- Holds a drone's battery under its flat belly and lets it slide out to the left for a change.
- Datum: centre of the belly's underside, x to the right, z up.
- Belly: M3 threads at (±50, ±55).
- Battery: 137 (x) × 86 (y) × 40 mm, 1.0 kg, centred. It needs 3 mm of air above it.
- Foam pads, 2 mm thick, lie under it and along both sides. Rubber pads 1.5 mm thick cushion its right end.
- A 20 mm strap runs along x round battery and tray, at y = 0.
- Room: leg beams stand at y = ±91, and leads cross below z = −50. The fuel cell is hung below them after the tray is fitted.
- Load: 25 N downward at 2.5 g; landing jolts.
- Outdoors. 25 a year.

An open channel with flanges suits a battery that slides in from one end. It is cut by laser from 1 mm 5052 sheet, which folds without cracking at the 1.5 mm inside radius, then painted.

The channel is 91 mm wide inside, so 2.5 mm stays free on each side. The 2 mm pads fill most of that, and the battery still slides. Inside it is 45 mm deep: battery 40, pad 2, air 3. The whole tray reaches 46 mm below the belly, above the leads.

Flanges 15 mm wide turn outward at the top, with 3.4 mm holes for the four screws. A driver reaches them from below, outside the channel, as long as the fuel cell is not yet hung there.

At the right end two tabs, 20 mm wide, fold up to 12 mm high and stop the battery through the rubber pads. They stand at y = ±23, which leaves 26 mm between them for the 20 mm strap. The left end stays open.

The part in build123d (millimetres):

```python
"""Battery tray. z = 0 is the underside of its floor, 46 mm below the belly; BELLY_Z and TRAY_Z are heights in the whole drone."""

from build123d import *

SIDES = (-1, 1)
CLEAR = {2.2: 2.5, 2.5: 2.9, 2.9: 3.2, 3: 3.4, 4: 4.5}


def corners(x, y):
    return [(i * x, j * y) for i in SIDES for j in SIDES]


BELLY_Z = 345
PACK_SIZE = (137, 86, 40)
PACK_PAD = (127, 32, 2)
TRAY_T, TRAY_BEND, TRAY_FLANGE, TRAY_PLAY, TRAY_HEADROOM = 1, 1.5, 15, 2.5, 3
TRAY_Z = BELLY_Z - TRAY_HEADROOM - PACK_SIZE[2] - PACK_PAD[2] - TRAY_T
TRAY_SCREWS = corners(50, 55)
TRAY_STOP_Y, TRAY_STOP_W, TRAY_STOP_H = 23, 20, 12  # two padded tabs at the right end stop the battery
TRAY_Y, TRAY_H, TRAY_L = PACK_SIZE[1] / 2 + TRAY_PLAY + TRAY_T, BELLY_Z - TRAY_Z, PACK_SIZE[0]


def folded_section(points, plane):
    """Sheet along a centre line with square bends."""
    with BuildSketch(plane) as sketch:
        with BuildLine() as line:
            FilletPolyline(*points, radius=TRAY_BEND + TRAY_T / 2)
        trace(line.line, line_width=TRAY_T)
    return sketch.sketch


half = TRAY_T / 2
hat = [(TRAY_Y - half, half), (TRAY_Y - half, TRAY_H - half), (TRAY_Y + TRAY_FLANGE, TRAY_H - half)]
with BuildPart() as tray:
    extrude(folded_section([*[(-y, z) for y, z in hat[::-1]], *hat], Plane.YZ), TRAY_L / 2, both=True)
    stop_x = TRAY_L / 2 + TRAY_BEND + half
    for s in SIDES:
        extrude(folded_section([(TRAY_L / 2 - 5, half), (stop_x, half), (stop_x, TRAY_STOP_H)], Plane.XZ.offset(s * TRAY_STOP_Y)), TRAY_STOP_W / 2, both=True)
    with Locations(*[(x, y, TRAY_H) for x, y in TRAY_SCREWS]):
        Hole(CLEAR[3] / 2, 2 * TRAY_T)

result = tray.part
```
